- A pump shaft in sea water is only 10 mm across where it enters its tail bearing, but the lip seal there is made for 15 mm. This part fills the difference, turns with the shaft, and is the seal's running surface.
- Datum: the impeller's rear face; distances aft.
- The bearing's inner ring begins at 15 mm. The shaft nut clamps ring, part and impeller together with about 3.8 kN.
- Seal: 15 × 26 × 7, from 5.5 to 12.5 mm, its lip at 7.5 mm. It is pushed on from the bearing's end.
- No water may creep along the shaft underneath.
- Up to 3,800 rpm, with sand in the water.
- 100 a year.

Sand under a lip seal cuts a groove in its track, so the track should be hard and easy to change. I turn the sleeve from 316, grind the 15 mm land and hard-chrome it.

It is 15 mm long, the distance from impeller to bearing, and its bore of 10.04 mm slides onto the shaft. The last 3 mm taper to 12.5 mm across, so the seal's lip rides up without being cut; the lip then runs 4.5 mm clear of that taper.

The slide fit would let water through, so the impeller's end has a recess, 12.4 mm across and 2 mm deep, for a 10 × 1.5 O-ring. It has 1.2 mm of room between shaft and sleeve, a squeeze of 20 %.

The nut's 3.8 kN passes through the sleeve. The thinnest ring is at the tapered end, 44 mm², which sees 86 MPa. That is well below the yield of 316.

CAD program (build123d, mm):

```python
"""Seal sleeve."""

from build123d import *

IMPELLER_Y = 995
IMPELLER_LENGTH = 52
TAIL_JOURNAL = 10
SHAFT_D = 15
HUB_BEARING_Y = 1062


def spin(profile, round_corners=()):
    """Revolves a profile of (r, z) about z; round_corners are (r, z, radius)."""
    with BuildSketch(Plane.XZ, mode=Mode.PRIVATE) as section:
        Polygon(*profile, align=None)
        for r, z, radius in round_corners:
            fillet(section.vertices().sort_by_distance((r, z))[0], radius)
    return Solid.revolve(section.sketch.face(), 360, Axis.Z)


IMPELLER_END = IMPELLER_Y + IMPELLER_LENGTH
SLEEVE_BORE, SLEEVE_LENGTH, SLEEVE_RING = TAIL_JOURNAL + 0.04, HUB_BEARING_Y - IMPELLER_END, (12.4, 2)  # the recess of an O-ring, which seals it to the shaft
SLEEVE = [(SLEEVE_RING[0] / 2, 0), (SHAFT_D / 2, 0), (SHAFT_D / 2, SLEEVE_LENGTH - 3), (SHAFT_D / 2 - 1.25, SLEEVE_LENGTH), (SLEEVE_BORE / 2, SLEEVE_LENGTH),
          (SLEEVE_BORE / 2, SLEEVE_RING[1]), (SLEEVE_RING[0] / 2, SLEEVE_RING[1])]

with BuildPart() as sleeve:
    add(spin(SLEEVE))

result = sleeve.part
```
